A toy robot speaks through the top of its head, and this panel covers and carries its loudspeaker. The speaker is 27 mm across and 5.4 mm deep, and is inserted from below; its front rim belongs about 8 mm under the outside of the ABS shell. With the speaker's axis as datum, the shell has a slot with a round end of 29.6 mm diameter, open to the front and widening by 3° a side. The shell's top curves down towards the back, and its front seam lies 18.5 mm ahead of the axis. The panel may rise 3 mm above the shell. Small fingers and pins shouldn't reach the cone, and a pull of 70 N mustn't lift the panel off. Production is 100,000 a year, for indoor use.

The panel sits on a curved shell but has to hold a flat speaker 8 mm lower. I make it one ABS moulding, cemented to the shell: a cover 2.2 mm proud with a tube below it.

The tube is 28.9 to 29.4 mm outside and drops into the shell's slot, whose round end locates the panel sideways and to the rear. The slot is open in front and the tube is round, so a jig must hold the panel back and square while the cement sets. Inside, a step stops the speaker's rim at the right depth, and a short collar centres it for the hot melt.

The grille has 37 holes of 1.5 mm at 3 mm pitch. Together they open about 65 mm², while each is too small for a finger; a thin pin could still pass them and reach the cone. So a 24 mm disc of woven stainless steel mesh is glued under the grille before the speaker goes in. Its openings are 0.3 mm, and even a fine pin is about 0.4 mm thick. The disc passes the speaker's step, which is 25.4 mm wide; it is pressed to the curve of the panel's underside and glued round its edge, where it reaches about 2 mm past the holes. With wires of 0.2 mm it leaves 36% of the holes' area open, about 23.5 mm²; how much this dulls the voice is to be tested. The grille's field is sunk 0.8 mm, which leaves it about 1.4 mm thick.

The outline tapers to a point at the back. Its sides slope by 25°, so there is little edge to pull on and the mould releases easily. Whether the cement holds 70 N is to be tested.

CAD program (CadQuery, mm):

```python
"""Crown: the panel over the loudspeaker. z points up and +y to the back of the head; the speaker's axis stands at x = 0, y = 11.5, and its front rim lies at z = 129."""

import math
import cadquery as cq

CEMENT = 0.04
HEAD_SEAM = -7
HEAD = (49.6, 105, 65.6, 138.7, (190, 100, 900), (17, 15))
HEAD_ROWS = (  # control rows: y, half width, bottom, top, roundness below and above
    (HEAD_SEAM, HEAD[0], HEAD[2], HEAD[3], 0, 0),
    (0, 49.4, 65.8, 138.4, 0, 0),
    (14, 48.7, 66.2, 137.5, -0.14, 0.37),
    (33, 42.5, 66.4, 129.5, 0.17, 0.6),
    (50, 33, 67, 120.5, 0.7, 0.65),
    (58.5, 21, 80, 101, 0.5, 0.6),
    (58.8, 2, 87, 89.5, 0.5, 0.6))
CROWN = ((19.3, -6), (15.3, 22.3), (0, 35.5))
CROWN_RISE, CROWN_SLOPE = 2.2, 15
SPEAKER_Y, SPEAKER_Z, SPEAKER_D, SPEAKER_TUBE = 11.5, 129, 27, 29.2
GRILLE_D, GRILLE_HOLE, GRILLE_PITCH = 22, 1.5, 3


def tan(angle):
    return math.tan(math.radians(angle))


def symmetric(points):
    """A polygon's points from its right half."""
    return [*points, *[(-x, z) for x, z in points[::-1] if x]]


def evenly(points, steps, count):
    """So many points at even distances along a row of points that lie the given steps apart."""
    run, out = [0], []
    for step in steps:
        run.append(run[-1] + step)
    for k in range(count):
        goal = run[-1] * k / (count - 1)
        i = min(sum(r <= goal for r in run), len(steps)) - 1
        out.append([p + (q - p) * (goal - run[i]) / steps[i] for p, q in zip(points[i], points[i + 1])])
    return out


def blend(rows, count):
    """Sections at even steps along the smooth curve (a cubic B-spline) that the control rows guide."""
    spans = len(rows) - 3
    knots, fine = [0, 0, 0, *range(spans + 1), spans, spans, spans], []
    for t in (i / 40 for i in range(40 * spans + 1)):
        k = min(int(t), spans - 1)
        near = list(rows[k:k + 4])
        for level in (1, 2, 3):
            for j in range(3, level - 1, -1):
                share = (t - knots[j + k]) / (knots[j + k + 4 - level] - knots[j + k])
                near[j] = [p + (q - p) * share for p, q in zip(near[j - 1], near[j])]
        fine.append(near[3])
    return evenly(fine, [math.hypot(b[0] - a[0], (abs(b[1] - a[1]) + abs(b[2] - a[2])) / 2) for a, b in zip(fine, fine[1:])], count)


def grown(grid, grow):
    """Moves each point of a grid of closed sections outward by grow; the two end sections stay flat."""
    out, last, axis = [], len(grid) - 1, cq.Vector(0, 1, 0)
    for i, row in enumerate(grid):
        middle, moved = sum(row, cq.Vector()) * (1 / len(row)), []
        for j, p in enumerate(row):
            along = grid[min(i + 1, last)][j] - grid[max(i - 1, 0)][j]
            normal = along.cross(row[(j + 1) % len(row)] - row[j - 1]).normalized()
            normal = normal * math.copysign(1, normal.dot(p - middle + axis * (8 * (i - last / 2) / last)))
            if i == last:
                normal = axis
            elif i == 0:
                normal = (normal - axis * normal.dot(axis)).normalized()
            moved.append(p + normal * grow)
        out.append(moved)
    return out


def screen(outline):
    """Four long arcs with round corners, like an old television screen: the right half, from the bottom up."""
    half, waist, bottom, top, (top_r, side_r, bottom_r), corners = outline
    side = half - side_r

    def corner(y, long_r, r, way):
        """Where a round corner touches the long arc about (0, y) and the side."""
        a, b, d = long_r - r, side_r - r, math.hypot(side, y - waist)
        turn = math.atan2(y - waist, -side) + way * math.acos((b * b + d * d - a * a) / (2 * b * d))
        u, v = math.cos(turn), math.sin(turn)
        return ((side + b * u) * long_r / a, y + (waist + b * v - y) * long_r / a), (side + side_r * u, waist + side_r * v)

    low, low_side = corner(bottom + bottom_r, bottom_r, corners[1], -1)
    high, high_side = corner(top - top_r, top_r, corners[0], 1)
    return (
        cq.Workplane("XY")
        .moveTo(0, bottom)
        .radiusArc(low, -bottom_r)
        .tangentArcPoint(low_side, relative=False)
        .tangentArcPoint(high_side, relative=False)
        .tangentArcPoint(high, relative=False)
        .tangentArcPoint((0, top), relative=False)
        .wire()
        .val()
    )


def head_grid(steps=44):
    half, _, bottom, top = HEAD[:4]
    rim = screen(HEAD)
    right = [rim.positionAt(2 * k / steps) for k in range(steps // 2 + 1)]
    unit = [(p.x / half, (2 * p.y - bottom - top) / (top - bottom)) for p in right]
    unit += [(-u, v) for u, v in unit[-2:0:-1]]
    grid = []
    for y, wide, low, high, below, above in blend(HEAD_ROWS, 17):
        pulls = [1 + (1 / math.hypot(u, v) - 1) * (below + (above - below) * (1 + v / math.hypot(u, v)) / 2) for u, v in unit]
        grid.append([cq.Vector(u * f * wide, y, (low + high + v * f * (high - low)) / 2) for (u, v), f in zip(unit, pulls)])
    return grid


def head_skin(grow):
    """The head behind its seam, grown by so much."""
    wires = [
        cq.Wire.assembleEdges([cq.Edge.makeSpline(row, periodic=True, parameters=list(range(len(row) + 1)))])
        for row in grown(head_grid(), grow)
    ]
    return cq.Workplane(obj=cq.Solid.makeLoft(wires))


slope = cq.Plane(origin=(0, SPEAKER_Y, 134), xDir=(1, 0, 0), normal=(0, tan(CROWN_SLOPE), 1))
outline = symmetric([(x, (y - SPEAKER_Y) / math.cos(math.radians(CROWN_SLOPE))) for x, y in CROWN])
spots = [(i * GRILLE_PITCH * math.sqrt(3) / 2, (j + i % 2 / 2) * GRILLE_PITCH) for i in range(-4, 5) for j in range(-4, 5)]
spots = [spot for spot in spots if math.hypot(*spot) < GRILLE_D / 2 - GRILLE_HOLE]

panel = (
    cq.Workplane(slope)
    .workplane(offset=-4)
    .polyline(outline)
    .close()
    .offset2D(2, "intersection")
    .extrude(11, taper=25)
    .intersect(head_skin(CROWN_RISE))
    .cut(head_skin(CEMENT))
    .cut(cq.Workplane("XY").box(60, CROWN[0][1] - HEAD_SEAM + 1, 15, centered=(True, False, False)).translate((0, HEAD_SEAM - 1, 130)))
)

# the speaker's seat
seat = (
    cq.Workplane("XZ", origin=(0, SPEAKER_Y, 0))
    .polyline([
        (SPEAKER_D / 2 + CEMENT, SPEAKER_Z - 1.6),
        (SPEAKER_D / 2 + CEMENT, SPEAKER_Z),
        (SPEAKER_D / 2 - 0.8, SPEAKER_Z),
        (SPEAKER_D / 2 - 1.1, 142),
        (SPEAKER_TUBE / 2 + 0.2, 142),
        (SPEAKER_TUBE / 2 - 0.15, SPEAKER_Z - 2),
        (SPEAKER_D / 2 + 0.3, SPEAKER_Z - 2),
    ])
    .close()
    .revolve(360, (0, 0, 0), (0, 1, 0))
    .intersect(head_skin(0.6))
)

grille = cq.Workplane("XY", origin=(0, SPEAKER_Y, SPEAKER_Z))
recess = grille.circle(GRILLE_D / 2).extrude(145 - SPEAKER_Z, taper=-3).cut(head_skin(CROWN_RISE - 0.8))
holes = grille.pushPoints(spots).circle(GRILLE_HOLE / 2).extrude(145 - SPEAKER_Z)

result = panel.union(seat).cut(recess).cut(holes)  # a disc of fine mesh, glued under the holes, keeps pins out
```
